- What it does: covers the open side of a round nail magazine on a robot's nailing head. With the guns pointing down, the coil of nails rests on it, points first.
- Coil: 252 mm across, up to 5.5 kg. It turns and slides on this part as the nails are drawn off.
- Magazine wall: 280 mm inside. This part lies beyond the wall's edge, not within it: 0.8 mm away on the magazines for 40 mm nails, and 56 mm away on those for 90 mm nails.
- Centre: a fixed 16 mm spindle. A separate collar, 27 mm outside, is welded to this part and guides it along the spindle.
- An operator takes it off by hand at each change of coil.
- It counts against the robot's payload.
- Needed: 120 a year.

Nail points scrape over this face all day, so paint would soon be gone. Stainless 304 needs none, and it welds to the collar without rusting at the seam.

The diameter is 280 mm, the same as the magazine's inside. That covers the 252 mm coil with 14 mm to spare all round. With 40 mm nails the gap to the wall is 0.8 mm while the disc sits square. But the collar is 32 mm long and has 0.5 mm of play on the spindle, so the disc can tip by 0.5 / 33 × 140 = 2.1 mm at its edge. The gap then opens to 2.9 mm on one side, and a loose nail with a 2.5 mm shank can slip through. With 90 mm nails the gap is 56 mm, and a loose nail that slides to the edge can drop out: this flat disc does not stop it.

The coil weighs 5.5 × 9.81 = 54 N, spread over the plate, and a sheet of 1.21 mm carries it from the middle with a sag I estimate at about a millimetre. The disc then weighs about 0.6 kg, easy to lift off with one hand.

It stays a flat laser-cut blank with no rim or ribs. The operator grips its outer edge at each change of coil, and a raw laser-cut edge can cut the hand. So that edge is deburred to a 0.3 mm bevel on both faces, which leaves 0.6 mm of the sheet's thickness between them. The centre hole is 16.5 mm, loose on the spindle, since the collar does the guiding.

The part in build123d (millimetres):

```python
"""Magazine disc."""

from build123d import *

magazine_d = 280
disc_t = 1.21
spindle_d = 16
edge_bevel = 0.3  # deburrs the outer edge, which the operator grips
CENTRE = ((0, 0),)


def disc(d, about=(0, 0)):
    return Face(Wire.make_circle(d / 2, Plane((*about, 0))))


def pierced(face, d, spots):
    return face.cut(*[disc(d, spot) for spot in spots]).face()


def prism(face, z0, z1, plane=Plane.XY, mode=Mode.ADD):
    return extrude(plane.offset(z0) * face, z1 - z0, dir=plane.z_dir, mode=mode)


def magazine_disc_flat():
    return pierced(disc(magazine_d), spindle_d + 0.5, CENTRE)


with BuildPart() as plate:
    prism(magazine_disc_flat(), -disc_t, 0)
    chamfer(plate.edges().sort_by(SortBy.LENGTH)[-2:], edge_bevel)  # the outer edge, on both faces

result = plate.part
```
